In each station of a tenoning machine the lower saw must run 80 mm ahead of the upper one. This part goes between the lower saw's motor and the swivel plate that carries it. The datum is the swivel's axis, with the saw upright.

- The plate's flat face and the motor's flat pad are to be held 80 mm apart, and parallel.
- The pad is 126 mm along the arbor and 80 mm high. Its centre is 30 mm below the axis and 15 mm to one side. It has four M8 threads, 100 x 56 mm apart.
- The washer of a lock bolt, 20 mm wide, moves past below on a radius of 87 mm, up to 22.5 degrees to either side of the vertical. It must stay free.
- The saw head, about 28 kg (estimate), hangs some 170 mm out from the plate, and is raised and tilted by hand.
- Wood dust, vibration from a 2840 rpm motor.
- Quantity: 120 a year.

A solid block is the stiffest way to bridge 80 mm, and at 120 a year it needs no pattern. It is sawn from 6061-T6 and milled to 120 x 75 x 80 mm, with the two seats faced parallel. Aluminium brings it to 1.9 kg; steel would weigh 5.5 kg, all of it wound up by hand.

The height is 75 mm, not the pad's full 80. Its lower edge is then 67.5 mm below the swivel's axis. The washer comes up to 87 x cos 22.5° - 10 = 70.4 mm, which leaves 2.9 mm. A full-height block would leave only 0.4 mm.

Four 9 mm holes run straight through, 100 x 56 mm apart. Long M8 screws from the plate into the motor clamp all three pieces together, so the block needs no threads of its own.

The head bends it with 28 x 9.81 x 0.17 = 47 N·m, under 1 MPa on this section.

The part in build123d (millimetres):

```python
"""Saw raiser.

The origin is the middle of its seat on the swivel plate, 30 below the swivel's axis and 15 to one side.
x runs along the arbor, y is vertical, and z runs from the plate to the motor.
"""

import math
from functools import cache
from typing import NamedTuple
from build123d import *

CLEAR = {4: 4.5, 5: 5.5, 6: 6.6, 8: 9, 10: 11, 12: 13.5, 16: 17.5}  # ISO 273 clearance holes
DRILL_POINT = 140
SAW_PAD_SCREWS = [(a, b) for a in (-50, 50) for b in (-28, 28)]  # along, across
RAISER = (120, 75, 80)
Z = Vector(0, 0, 1)
STANDING = (Align.CENTER, Align.CENTER, Align.MIN)


def outline(plane, points):
    """A closed polygon on a plane; a third number rounds that corner."""
    with BuildSketch(plane) as sketch:
        with BuildLine():
            Polyline(*[p[:2] for p in points], close=True)
        make_face()
        for u, v, radius in (p for p in points if len(p) == 3):
            fillet(sketch.vertices().sort_by_distance((u, v, 0))[0], radius)
    return sketch.sketch


def turned(points, mode=Mode.ADD):
    """A profile of (diameter, z) points revolved about z."""
    revolve(outline(Plane.XZ, [(p[0] / 2, *p[1:]) for p in points]), Axis.Z, mode=mode)


class Holes(NamedTuple):
    """Like holes: the middles of their mouths, the way into the metal, and their finished diameter and depth."""

    kind: str  # drilled, tapped or reamed; with a flat floor, sunk or (as a fit) bored
    places: list
    way: Vector
    d: float
    depth: float
    blind: bool = False
    pitch: float = 0
    point: float = DRILL_POINT
    lead: float = 0  # chamfer at the mouth

    def pilot(self):
        """Diameter, full depth and length of point of the drill that starts the hole."""
        under, past = {"tapped": (self.pitch, 2 * self.pitch), "reamed": (0.2, 2)}.get(self.kind, (0, 0))
        d = round(self.d - under, 1)
        return d, self.depth + past * self.blind, d / 2 / math.tan(math.radians(self.point / 2))


def clearance(places, way, screw, depth):
    return Holes("drilled", places, way, CLEAR[screw], depth)


def drill(table):
    for row in table.values():
        d, depth, point = row.pilot()
        floor = [(d, row.depth), (d, depth), (0, depth + point)] if row.blind else [(0, row.depth)]
        with BuildPart(mode=Mode.PRIVATE) as hole:
            turned(list(dict.fromkeys([(0, 0), (row.d + 2 * row.lead, 0), (row.d, row.lead), (row.d, row.depth), *floor])))
        with Locations(*[Plane(p, z_dir=row.way).location for p in row.places]):
            add(hole.part, mode=Mode.SUBTRACT)


RAISER_HOLES = {"motor screws": clearance([(x, y, RAISER[2]) for x, y in SAW_PAD_SCREWS], -Z, 8, RAISER[2])}


@cache
def make_saw_raiser():
    with BuildPart() as raiser:
        Box(*RAISER, align=STANDING)
        drill(RAISER_HOLES)
    return raiser.part


result = make_saw_raiser()
```
